Between the motor and the brush roller of a floor cleaner, one gear bridges the distance to the roller's own gear without changing speed. The datum is the motor's side of the plate that carries motor and gears; z counts from there toward the gears, in mm.

- Runs on a fixed steel pin of 2, between bosses that end at z 3.0 and begin again at z 9.5.
- Driven by a nylon pinion: module 0.6, 13 teeth, 20°, profile shift +0.3, centre distance 14.1, z 4.4 to 7.2.
- That pinion is one piece with the first gear's wheel, which is 21.7 across its tips and turns at z 1.9 to 4.4, under this gear's teeth and past its hub.
- Drives a nylon gear: module 0.6, 34 teeth, shift +0.3, centre distance 20.4, z 4.7 to 7.2.
- 1,200 rpm, one way. Tooth force 4.4 N in use, 20 N when the roller jams.
- Greased once, for life.
- 100,000 a year.

Both neighbours have a shift of +0.3 and stand at standard centre distances, so this gear gets 34 teeth with a shift of −0.3 and fits both.

Its neighbours are nylon, so I mould it in acetal, which also runs well on a steel pin. An idler's teeth bend one way at the first mesh and the other way at the second. Over a 2.5 mm face they see about 8 MPa in use and 38 MPa in a jam, which the drive must not hold for long.

The hub is longer than the face: 6.2 mm, from z 3.15 to 9.35, with 0.15 mm free at each end. The bore is 2.12 mm on a 2 mm pin. On a hub of 2.5 mm that play would let the gear tilt by 2.7°; at 6.2 mm it is 1.1°. A hub diameter of 4.8 mm matches the bosses, and a small chamfer leads the pin in.

The model, in build123d:

```python
"""Idler gear. Its z = 0 is the end of the teeth nearer the plate, 4.7 from the datum."""

from math import acos, cos, degrees, radians, sin, tan
from build123d import *

THIN = 1.6
LEAD_IN = 0.3
STAGES = [(0.5, 14, 42, 2.5), (0.6, 13, 36, 2.5), (0.7, 13, 32, 3), (0.8, 13, 36, 3.8)]
SHIFT, BACKLASH, GEAR_GAP = 0.3, 0.12, 0.3
PLANES = [THIN + GEAR_GAP + sum(s[3] + GEAR_GAP for s in STAGES[:k]) for k in range(len(STAGES))]
WEB_T = 1.6
PIN_D = 2
DRIVE_TEETH = 34


def polar(r, angle, about=(0, 0)):
    return about[0] + r * cos(radians(angle)), about[1] + r * sin(radians(angle))


def outline(*corners):
    """A sketch through corners (x, y) or (x, y, radius)."""
    ends, edges = [], []
    for k, corner in enumerate(corners):
        at, r = Vector(*corner[:2]), corner[2] if len(corner) > 2 else 0
        a, b = ((Vector(*corners[(k + step) % len(corners)][:2]) - at).normalized() for step in (-1, 1))
        half = radians(a.get_angle(b)) / 2
        ends.append((at + a * (r / tan(half)), at + (a + b).normalized() * (r / sin(half) - r), at + b * (r / tan(half))) if r else (at, None, at))
    for (start, middle, end), following in zip(ends, ends[1:] + ends[:1]):
        if middle is not None:
            edges.append(Edge.make_three_point_arc(start, middle, end))
        if (following[0] - end).length > 1e-6:
            edges.append(Edge.make_line(end, following[0]))
    return Face(Wire(edges))


def disc(x, y, d):
    return Face(Wire.make_circle(d / 2, Plane((x, y, 0))))


def prism(face, z0, z1, draft=0, on=Plane.XY):
    """The sketch, true to size at z0, extruded to z1; it narrows by the draft on the way."""
    solid = Solid.extrude(face.translate((0, 0, z0)), (0, 0, z1 - z0))
    if draft:
        walls = [f for f in solid.faces() if abs(f.normal_at().Z) < 0.5]
        solid = solid.draft(walls, Plane((0, 0, z0), z_dir=(0, 0, z1 - z0)), draft)
    return solid if on is Plane.XY else solid.moved(on.location)


def pad(faces, z0, z1, draft=0, on=Plane.XY, mode=Mode.ADD):
    """Extrudes one sketch or several into the part that is being built."""
    add([prism(face, z0, z1, draft, on) for face in (faces if isinstance(faces, list) else [faces])], mode=mode)


def pocket(faces, z0, z1, draft=0, on=Plane.XY):
    pad(faces, z0, z1, draft, on, Mode.SUBTRACT)


def spun(*profile, start=0, arc=360, at=(0, 0)):
    """A profile of (radius, z) or (radius, z, fillet) revolved about an upright axis."""
    section = outline(*profile).moved(Plane.XZ.location).rotate(Axis.Z, start)
    return Solid.revolve(section, arc, Axis.Z).translate((at[0], at[1], 0))


def turn(*profile, start=0, arc=360, at=((0, 0),), mode=Mode.ADD):
    add([spun(*profile, start=start, arc=arc, at=point) for point in at], mode=mode)


def lead_in(points, d, z, way, size=LEAD_IN):
    """Chamfers the mouths of holes at height z; way is 1 where they open upward, -1 where downward."""
    turn((0, z - way * (size + 0.2)), (d / 2 - 0.2, z - way * (size + 0.2)), (d / 2 + size, z), (0, z), at=points, mode=Mode.SUBTRACT)


def teeth(module, count, shift=0):
    """Involute spur teeth of 20 degrees; the first points along x."""
    pitch, angle = module * count / 2, radians(20)
    base, tip, root = pitch * cos(angle), pitch + module * (1 + shift), pitch - module * (1.25 - shift)
    half = lambda r: 90 / count + degrees((shift * module * tan(angle) - BACKLASH / 4) / pitch + tan(angle) - angle - tan(a := acos(min(1, base / r))) + a)
    low, edges = max(root, base), []
    flank = (low, low + 0.4 * (tip - low), tip)
    for k in range(count):
        mid, step = 360 * k / count, 360 / count
        up = [polar(r, mid - half(r)) for r in flank]
        down = [polar(r, mid + half(r)) for r in flank[::-1]]
        edges += [Edge.make_three_point_arc(*up), Edge.make_line(up[-1], down[0]), Edge.make_three_point_arc(*down)]
        edges.append(Edge.make_three_point_arc(down[-1], polar(root, mid + step / 2), polar(low, mid + step - half(low))))
    return Face(Wire(edges))


BORE_D = PIN_D + 0.12
GEAR_ENDS = [PLANES[k + 1] + STAGES[k + 1][3] for k in range(3)]
HUB_ENDS, HUB_OD = [9.35, *GEAR_ENDS[1:]], 4.8  # the fastest gears have a long hub to run on
HUB_FEET = [PLANES[0] + STAGES[0][3] - WEB_T, *PLANES[1:3]]  # the first gear is hollow below its web, to lengthen its pin's seat
DRIVE_MODULE = STAGES[1][0]
HUB_STARTS = [HUB_FEET[0], 3.15]  # of the first gear and the idler

with BuildPart() as p:
    start, end = HUB_STARTS[1] - PLANES[1], HUB_ENDS[0] - PLANES[1]
    pad(teeth(DRIVE_MODULE, DRIVE_TEETH, -SHIFT), 0, STAGES[1][3])
    pad(disc(0, 0, HUB_OD), start, end)
    pocket(disc(0, 0, BORE_D), start, end)
    lead_in([(0, 0)], BORE_D, start, -1)

result = p.part
```
